To stop condensation, a flat surface at 105 °C has to press evenly on the caps of 96 small tubes, which cover 108 x 72 mm, with about 60 N and at worst 180 N. A 40 W foil heater of 102 x 76 mm is bonded centrally on top, and the part hangs from two shoulder screws on its long centre line, 58 mm each side of the middle, each with 4.5 mm of M4 thread and a 10 mm spring round it that pushes down on the part. It works over an opening of 146 x 106 mm, is wiped with 70% ethanol, and is needed 2,400 times a year.

Even heat and even pressure both favour a plain thick sheet of aluminium. The plate is 130 x 80 mm, which covers the caps with margin and passes the opening.

Thickness follows from bending between the springs. With 180 N spread over the caps, 5 mm of 6061 sees 2,790/333 = 8 MPa and bows by about 0.07 mm; in normal use it bows by about 0.02 mm, so the middle caps are pressed too. The plate weighs 140 g and holds 126 J/K, so 40 W heats it by 80 °C in a little over four minutes, losses aside.

The M4 holes go right through, and the 4.5 mm screw threads end 0.5 mm short of the working face. The springs clear the heater by 2 mm.

The outline, with 5 mm corners, is laser-cut from plate. Anodising protects the surface during wiping.

CAD program (CadQuery, mm):

```python
"""Heated plate, working face down at z = 168.3; z = 0 is the bench that the machine stands on."""

import cadquery as cq

M4 = 4


def pair(a, b):
    return [(-a, b), (a, b)]


BLOCK_TOP = 157
PLATE_TOP = BLOCK_TOP + 11.3
PLATEN = (130, 80, 5)
HANGERS = pair(58, 0)

result = (
    cq.Workplane("XY", origin=(0, 0, PLATE_TOP))
    .rect(*PLATEN[:2])
    .extrude(PLATEN[2])
    .edges("|Z")
    .fillet(5)
    .faces(">Z")
    .workplane(origin=(0, 0, 0))
    .pushPoints(HANGERS)
    .hole(M4)
)
```
